- One sheet of a servo motor's 55 mm stator stack: 12 teeth, one coil on each, around a ten-pole rotor.
- 2,200,000 a year.
- Datum: the axis, with one tooth at 0 degrees.
- Housing: aluminium bore 122 H6, fitted hot; the stack must still be tight at 100 °C.
- Rotor: 79.6 mm outside; keep at least 0.6 mm of air a side.
- Field: about 0.9 T peak in the gap, up to 250 Hz.
- Coils: 28 turns of wire 1.36 mm over the enamel, laid by a needle 2.6 mm wide.
- Insulators: two pegs on each tooth, 1.96 mm at the root and 1.8 mm at the tip, at radius 57 mm along it and 3.5 mm to each side.
- Board carrier: one 1.6 mm pin at radius 56.6 mm, 90 degrees.
- Housing pin: 4 mm wide, inner end at radius 59 mm, 210 degrees.
- The sheets must hold together as one stack before they go into the housing.

At 2.2 million a year a progressive die is the clear choice. M400-50A sheet of 0.5 mm limits eddy currents at 250 Hz.

The rim is 122.18 ±0.055 mm. That is at least 0.10 mm tight in the bore, and aluminium outgrows steel by about 0.09 mm at 100 °C. The 81 mm bore leaves 0.7 mm of air.

Each tooth gathers about 0.67 T over a 21 mm pitch. At 10 mm wide it works at 0.67 × 21 / 10 = 1.4 T. Behind the slots 4.6 mm of yoke carries half that flux, at about 1.5 T. Parallel teeth let the wire lie in straight layers, and the 3.5 mm slot mouth passes the needle.

Peg holes sit behind the teeth, where the yoke is deepest, and serve as pilots in the die. The stack is welded, and six half-round grooves in the rim keep the seams below the surface. One notch, 4.2 wide and 2.3 deep, takes the housing pin.

The model, in CadQuery:

```python
"""Stator lamination."""

import math
import cadquery as cq

SLOTS = 12
SHEET = 0.5
STATOR_D = 122
STATOR_SHRINK = 0.18  # the housing goes over it at 180 degrees, and is still tight at 100
LOCK_NOTCH = (4.2, 2.2)  # width and depth; it rides on the pin while the stack drops in, and so clocks it
LOCK_TOOTH = 210  # the tooth that has the notch behind it
STATOR_BORE = 81
TOOTH_WIDTH = 10
SHOE_BACK = 41.6  # from the axis, along the tooth
SLOT_FLOOR = 54.6
SLOT_MOUTH = 3.5  # passes a winding needle of 2.6; between the finished coils a lane of 3.3 stays free for it
SLOT_R = 0.6
WELD_GROOVE_R = 1
PEG_AT = (57, 3.5)
PEG_D = 2
CARRIER_KEY = (56.6, 1.6, 2)  # radius, size and depth in the stack of the one pin that clocks it
KEY_TOOTH = 90


def polar(radius, degrees):
    return radius * math.cos(math.radians(degrees)), radius * math.sin(math.radians(degrees))


def turned(x, y, degrees):
    return polar(math.hypot(x, y), math.degrees(math.atan2(y, x)) + degrees)


def slot_wall(inset, lip):
    """Corners of a slot's wall, from lip to lip, for the slot about +x, drawn in by inset."""
    on_tooth = [(SHOE_BACK + inset, lip), (SHOE_BACK + inset, TOOTH_WIDTH / 2 + inset), (SLOT_FLOOR - inset, TOOTH_WIDTH / 2 + inset)]
    side = [turned(u, v, -180 / SLOTS) for u, v in on_tooth]
    return [*side, ((SLOT_FLOOR - inset) / math.cos(math.pi / SLOTS), 0), *[(x, -y) for x, y in reversed(side)]]


def slot_cutter():
    mouth = cq.Workplane("XY").center(SHOE_BACK, 0).rect(6, SLOT_MOUTH).extrude(SHEET)
    return (
        cq.Workplane("XY")
        .polyline([(SHOE_BACK / math.cos(math.pi / SLOTS), 0), *slot_wall(0, 0)[1:-1]])
        .close()
        .extrude(SHEET)
        .edges("|Z")
        .fillet(SLOT_R)
        .union(mouth)
    )


PEGS = [(PEG_AT[0], PEG_AT[1]), (PEG_AT[0], -PEG_AT[1])]
KEY_HOLE = polar(CARRIER_KEY[0], KEY_TOOTH)
KEY_HOLE_D = CARRIER_KEY[1] + 0.1

lamination = (
    cq.Workplane("XY")
    .circle((STATOR_D + STATOR_SHRINK) / 2)
    .circle(STATOR_BORE / 2)
    .extrude(SHEET)
)

slot = slot_cutter()
for i in range(SLOTS):
    lamination = lamination.cut(slot.rotate((0, 0, 0), (0, 0, 1), (i + 0.5) * 360 / SLOTS))

lamination = (
    lamination
    .pushPoints([turned(x, y, i * 360 / SLOTS) for i in range(SLOTS) for x, y in PEGS])
    .circle(PEG_D / 2)
    .cutThruAll()
    .pushPoints([KEY_HOLE])
    .circle(KEY_HOLE_D / 2)
    .cutThruAll()
    .pushPoints([polar(STATOR_D / 2, i * 720 / SLOTS) for i in range(SLOTS // 2)])
    .circle(WELD_GROOVE_R)
    .cutThruAll()
)

lock_notch = (
    cq.Workplane("XY")
    .center(STATOR_D / 2, 0)
    .rect(2 * LOCK_NOTCH[1], LOCK_NOTCH[0])
    .extrude(SHEET)
    .edges("|Z")
    .fillet(0.3)
    .rotate((0, 0, 0), (0, 0, 1), LOCK_TOOTH)
)

result = lamination.cut(lock_notch)
```
